Two windows of a wafer cabinet, one in a door and one in a fixed panel, are 425 x 600 mm openings in 1.5 mm steel skins, each with a taped-in pane 5 mm thick, 422 x 597 mm, with 3 mm corner radii. A part welded behind the skin, round the opening, must set the pane's seat so deep that the pane never stands proud of the skin and lies at most 0.5 mm below it; the seat itself is formed by four sheet angles, which are welded to the back of this part and reach 7 mm outward past the opening's edges. The panel's side flanges stand 23.5 mm from the opening, the pane weighs 1.5 kg, surfaces are wiped with diluted isopropanol, and the yearly number is 120.

The skin is 1.5 mm thick and the pane 5 mm, so the part has to add at least 3.5 mm of depth. A 4 mm plate makes 5.5 mm and leaves 0.5 mm for the tape; with 3 mm the pane would stand 0.5 mm proud even without tape. The ring is S235, which welds to the steel skin, and is powder-coated with it.

It is laser-cut in one piece, so its four sides need no joints and no squaring up before welding.

The opening is 425 x 600 mm, like the skin's, so both edges form one straight wall round the pane, with 1.5 mm of play on every side. Its inner corners have a radius of 1 mm, which the pane's 3 mm corners clear.

The ring is 10 mm wide. The angles cover 7 mm of its back, and the last 3 mm are a ledge for their weld. Outside it measures 445 x 620 mm and stays 13.5 mm from the panel's flanges.

The model, in FreeCAD:

```python
"""Front window ring. Deepens the rebate, so that the pane lies flush."""

import FreeCAD as App
import Part
from FreeCAD import Vector


def block(x0, x1, y0, y1, z0, z1, r):
    """A block between six planes; its edges along z have the radius r."""
    box = Part.makeBox(x1 - x0, y1 - y0, z1 - z0, Vector(x0, y0, z0))
    return box.makeFillet(r, [e for e in box.Edges if e.BoundBox.ZLength > (z1 - z0) / 2])


WINDOW_H = 600
WINDOW_WS = (425, 475)
RING_T = 4
RING_W = 10
bay = 0

w, h = WINDOW_WS[bay] / 2, WINDOW_H / 2
frame = block(-w - RING_W, w + RING_W, -h - RING_W, h + RING_W, -RING_T, 0, 3)
frame = frame.cut(block(-w, w, -h, h, -RING_T, 0, 1))

result = frame
Part.show(result)
```
